Holds a 6 kg battery pack down on its tray in an indoor delivery robot, and carries the leads that pass it. Datum: the tray's top face, under the pack's middle.

- Pack: 176 mm long, 160 wide, 160 high, on a 6 mm rubber mat. Other parts hold its ends.
- Foam cushions, 6 mm thick when free, go between pack and hood and should work at 4 mm.
- Tray threads: four M4, 50 mm ahead and behind, 93 mm to each side. The tray reaches 104 mm to each side.
- Cable clips with 14 mm square pads sit on top and sides, centred up to 55 mm ahead of the middle.
- The pack's rear end has its sockets and must stay free.
- Load: the pack's weight, 60 N, sideways if the robot lies on its side.
- The pack is laid in from above before this part is fitted.
- 1,500 a year.

A strap over the pack does everything asked, so the hood is one strip of 2 mm steel S235 bent into a hat. It is laser cut, bent and powder coated; it needs no weld and no die.

Inside it is 163 mm wide, which leaves the pack 1.5 mm each side. It is 170 mm high: 6 for the mat, 160 for the pack and 4 for the squeezed foam, which takes up the pack's own tolerance.

The length is 140 mm. The furthest clip pad ends 62 mm from the middle, so it lies fully on metal, and both ends of the 176 mm pack stay open.

On its side, the pack pushes one leg with 60 N at 86 mm height. Taken as a plain cantilever, that is 5,160 N mm on a 140 × 2 mm section, or 55 MPa.

The feet turn outward and end 99.5 mm from the middle, inside the tray's edge. Their 4.5 mm holes can be reached from above.

The part in FreeCAD (millimetres):

```python
"""Battery hood."""

import math
import FreeCAD as App
import Part
from FreeCAD import Vector


def grid(length, width, centre=(0, 0)):
    return [(centre[0] + i * length / 2, centre[1] + j * width / 2) for i in (1, -1) for j in (1, -1)]


CLEAR = {2.5: 2.9, 3: 3.4, 4: 4.5, 5: 5.5, 6: 6.6}  # ISO 273 medium
MAT_T = 6
BATTERY_X = -110
BATTERY_W = 160
BATTERY_H = 160
HOOD_T, HOOD_L, HOOD_PLAY, HOOD_SCREWS = 2, 140, 1.5, grid(100, 186, (BATTERY_X, 0))
CUSHION_GAP = 4


def polygon(points, radii):
    """A polygon with round corners, one radius per corner; 0 leaves it sharp."""
    edges, starts, ends, arcs = [], [], [], []
    for p, before, after, radius in zip(points, points[-1:] + points[:-1], points[1:] + points[:1], radii):
        if not radius:
            starts.append(p)
            ends.append(p)
            arcs.append(None)
            continue
        u = (before - p).normalize()
        v = (after - p).normalize()
        half = u.getAngle(v) / 2
        start = p + u * (radius / math.tan(half))
        end = p + v * (radius / math.tan(half))
        middle = p + (u + v).normalize() * (radius / math.sin(half) - radius)
        starts.append(start)
        ends.append(end)
        arcs.append(Part.Arc(start, middle, end).toShape())
    for i, arc in enumerate(arcs):
        edges.append(Part.LineSegment(ends[i - 1], starts[i]).toShape())
        if arc:
            edges.append(arc)
    return Part.Face(Part.Wire(edges))


def bent(path, thickness, ys):
    """Sheet bent about y with an inner radius of one thickness. The path (x, z) is one of its faces; the metal lies to its left."""
    axis = Vector(0, -1, 0)
    points = [Vector(x, ys[0], z) for x, z in path]
    normals = [axis.cross((b - a).normalize()) for a, b in zip(points, points[1:])]
    other = [p + (m + n) * (thickness / (1 + m.dot(n))) for p, m, n in zip(points, normals[:1] + normals, normals + normals[-1:])]
    near, far = [0], [0]
    for m, n in zip(normals, normals[1:]):
        left = m.cross(n).dot(axis) > 0
        near.append(thickness * (2 if left else 1))
        far.append(thickness * (1 if left else 2))
    near.append(0)
    far.append(0)
    section = polygon(points + other[::-1], near + far[::-1])
    return section.extrude(Vector(0, ys[1] - ys[0], 0))


def hat(left, right, height, foot):
    return [(left - foot, 0), (left, 0), (left, height), (right, height), (right, 0), (right + foot, 0)]


HOOD_PATH = hat(-BATTERY_W / 2 - HOOD_PLAY, BATTERY_W / 2 + HOOD_PLAY, MAT_T + BATTERY_H + CUSHION_GAP, 18)

hood = bent(HOOD_PATH, HOOD_T, (-HOOD_L / 2, HOOD_L / 2))
for x, y in HOOD_SCREWS:
    hood = hood.cut(Part.makeCylinder(CLEAR[4] / 2, HOOD_T, Vector(y, x - BATTERY_X, 0)))

result = hood
Part.show(result)
```
